Two of these a machine (600 a year) stand on the deck of a pipetting workstation and carry the beam of its sideways axis; with y rearward from the deck's front edge and z up from the bench, the deck's top is at z 32, with M6 screws from below at y 342 and 400 and 4 mm pins at y 358 and 384. The beam's rear face is at y 370, z 348 to 488, with M6 screws at z 392 and 444 and a pin hole at 418; a chain shelf fills y 326 to 358 above z 152 (M4 at z 166 and 331), a tray's ears lie at y 413.5, z 62 to 238 (M4 at 74 and 226), and the hood's back at y 418.5 (M4 at 44, 270 and 470). These sheets join both uprights, cables cross near y 390 at z 100 to 150 and at 316, and the drive pushes each upright sideways with up to 55 N at z 418.

Every neighbour meets an edge of a flat plate, so the upright is milled from 12 mm 6061, and its edge holes are drilled in a jig. Twelve millimetres leaves 3 mm beside an M6 thread.

The front edge steps back to y 370 for the beam and stands at 358 behind the chain shelf. Below the shelf it slopes out to a toe at y 330, which gives an 88 mm foot for the two deck screws. A 5 mm recess in the rear edge takes the tray's ears, so the hood's back lies flat.

Two windows, y 374 to 402, pass the cables. Beside the lower one only 16 + 11.5 mm of plate remains. There 55 N x 273 mm gives 15 N m, over 27.5 x 12² / 6 = 660 mm³: 23 MPa. Strength is ample, but stiffness isn't. With that section throughout, the top would move 55 x 386³ / (3 x 69,000 x 3,960) = 3.9 mm, so the upright depends on the sheets as bracing.

The part in build123d (millimetres):

```python
"""Upright."""

import math
from typing import NamedTuple
from build123d import *

RIGHT = (1, 0, 0)
REAR = (0, 1, 0)
FRONT = (0, -1, 0)
UP = (0, 0, 1)
DOWN = (0, 0, -1)
SHEET = 1.52
CORNER, WIDE_CORNER = 3.5, 9  # milled inside corners
FRAME = Vector(0, 0, 0)  # on the bench, under the middle of the deck's front edge
DEPTH = 420
DECK_Z1 = 32
INNER_REAR = DEPTH - SHEET
UPRIGHT_X, UPRIGHT_T, UPRIGHT_TOE, UPRIGHT_FRONT, UPRIGHT_TOP = 200, 12, 330, 358, 484
UPRIGHT_KNEES, UPRIGHT_WINDOW_Y, UPRIGHT_WINDOWS_Z = (60, 140), (374, 402), [(66, 226), (262, 332)]
TRAY_Y = 415
TRAY_EARS_Z = (62, 238)
TRAY_FACE = TRAY_Y - SHEET
BEAM_Y = (357, 370)
BEAM_Z = (348, 488)
X_AXIS_Z = 418
X_CHAIN_FLOOR = 154
SHELF_TOP = 343
SHELF_FACE = UPRIGHT_FRONT - SHEET
PITCH = {3: 0.5, 4: 0.7, 5: 0.8, 6: 1, 12: 1, 16: 1}
CORE = {3: 2.5, 4: 3.3, 5: 4.2, 6: 5}
PRESS = -0.02
SLIP = 0.02


def both(size):
    return -size, size


class Screws(NamedTuple):
    """Like screws that hold one piece: the heads bear at seats and face way; grip lies between head and thread."""
    head: str
    d: int
    length: float
    grip: float
    way: tuple
    seats: list
    origins: tuple = (FRAME,)
    body: str = "frame"

    def points(self, origin=None):
        if origin is None:
            return [Vector(p) for p in self.seats]
        return [o + Vector(p) - origin for o in self.origins for p in self.seats]

    @property
    def piece(self):
        return f"Dowel {self.d}x{self.length}" if self.head == "Dowel" else f"{self.head} screw M{self.d}x{self.length}"


def dowels(d, length, proud, way, mouths, origins=(FRAME,), body="frame"):
    """Dowels that stand proud of the face at mouths."""
    return Screws("Dowel", d, length, proud, way, [tuple(Vector(p) + Vector(way) * proud) for p in mouths], origins, body)


UPRIGHTS = tuple(Vector(x, 0, 0) for x in both(UPRIGHT_X))
UPRIGHT_SCREWS = Screws("Cap", 6, 20, 8.5, DOWN, [(0, y, DECK_Z1 - 8.5) for y in (342, 400)], UPRIGHTS)
UPRIGHT_DOWELS = dowels(4, 10, 5, UP, [(0, y, DECK_Z1) for y in (358, 384)], UPRIGHTS)
BEAM_SCREWS = Screws("Cap", 6, 16, 6.5, FRONT, [(0, BEAM_Y[1] - 6.5, X_AXIS_Z + w) for w in both(26)], UPRIGHTS)
BEAM_DOWELS = dowels(4, 10, 5, FRONT, [(0, BEAM_Y[1], X_AXIS_Z)], UPRIGHTS)
SHELF_SCREWS = Screws("Button", 4, 8, SHEET, FRONT, [(0, SHELF_FACE, z) for z in (X_CHAIN_FLOOR + 12, SHELF_TOP - 12)], UPRIGHTS)
TRAY_SCREWS = Screws("Button", 4, 8, SHEET, REAR, [(0, TRAY_Y, z) for z in (TRAY_EARS_Z[0] + 12, TRAY_EARS_Z[1] - 12)], UPRIGHTS)
HOOD_SCREWS = Screws("Button", 4, 8, SHEET, REAR, [(0, DEPTH, z) for z in (44, 270, 470)], UPRIGHTS)
ADD, CUT = Mode.ADD, Mode.SUBTRACT
BASE = (Align.CENTER, Align.CENTER, Align.MIN)


def prism(axis, corners, span, mode=ADD):
    """An outline (u, v, corner radius), extruded along an axis from one end of span to the other."""
    plane, way = {"X": (Plane.YZ.offset(min(span)), RIGHT), "Y": (Plane.XZ.offset(-min(span)), REAR), "Z": (Plane.XY.offset(min(span)), UP)}[axis]
    with BuildSketch(plane) as outline:
        Polygon(*[corner[:2] for corner in corners], align=None)
        for u, v, *radius in corners:
            if any(radius):
                fillet(outline.vertices().sort_by_distance((u, v, 0))[0], *radius)
    extrude(outline.sketch, amount=max(span) - min(span), dir=way, mode=mode)


def pad(axis, u, v, span, radius=0, mode=ADD):
    prism(axis, [(u[a], v[b], radius) for a, b in ((0, 0), (1, 0), (1, 1), (0, 1))], span, mode)


def pocket(axis, u, v, span, radius=CORNER):
    pad(axis, u, v, span, radius, CUT)


def facing(points, way):
    return Locations(*[Plane(origin=point, z_dir=way).location for point in points])


def bore(mouths, way, d, depth, lead_in=0):
    """Holes from mouths in the direction way."""
    with facing(mouths, way):
        Cylinder(d / 2, depth, align=BASE, mode=CUT)
        if lead_in:
            Cone(d / 2 + lead_in, d / 2, lead_in, align=BASE, mode=CUT)


def thread(mouths, way, d, engaged, through=0):
    """Tapped holes: through a wall, or blind with room for the screw's tip and for the tap."""
    depth = through or math.ceil(2 * (engaged + 1.5 * PITCH[d] + 0.1)) / 2
    bore(mouths, way, d, depth)
    if not through:
        bore(mouths, way, CORE[d], depth + math.ceil(3 * PITCH[d] + 0.2) / 2)


def mouths(group, origin=None):
    return [point - Vector(group.way) * group.grip for point in group.points(origin)]


def tap(*groups, origin=None, through=0):
    """The threads that these screws go into."""
    for group in groups:
        thread(mouths(group, origin), -Vector(group.way), group.d, group.length - group.grip, through)


def ream(*groups, origin=None, fit=PRESS, through=0):
    """The holes that these dowels are pressed into, or that slip over them."""
    for group in groups:
        way, depth = (-Vector(group.way), group.length - group.grip) if fit == PRESS else (group.way, group.grip)
        bore(mouths(group, origin), way, group.d + fit, through or depth + 1.5, 0.3)


step, recess = BEAM_Z[0] - 4, (TRAY_EARS_Z[0] - 6, TRAY_EARS_Z[1] + 6)
with BuildPart() as upright:
    prism("X", [(UPRIGHT_TOE, DECK_Z1), (INNER_REAR, DECK_Z1), (INNER_REAR, recess[0]), (TRAY_FACE, recess[0], CORNER), (TRAY_FACE, recess[1], CORNER), (INNER_REAR, recess[1]),
                (INNER_REAR, UPRIGHT_TOP), (BEAM_Y[1], UPRIGHT_TOP), (BEAM_Y[1], step, CORNER), (UPRIGHT_FRONT, step), (UPRIGHT_FRONT, UPRIGHT_KNEES[1], 30), (UPRIGHT_TOE, UPRIGHT_KNEES[0])], both(UPRIGHT_T / 2))
    for z in UPRIGHT_WINDOWS_Z:
        pocket("X", UPRIGHT_WINDOW_Y, z, both(UPRIGHT_T), WIDE_CORNER)
    tap(UPRIGHT_SCREWS, BEAM_SCREWS, SHELF_SCREWS, TRAY_SCREWS, HOOD_SCREWS)
    ream(BEAM_DOWELS)
    ream(UPRIGHT_DOWELS, fit=SLIP)

result = upright.part
```
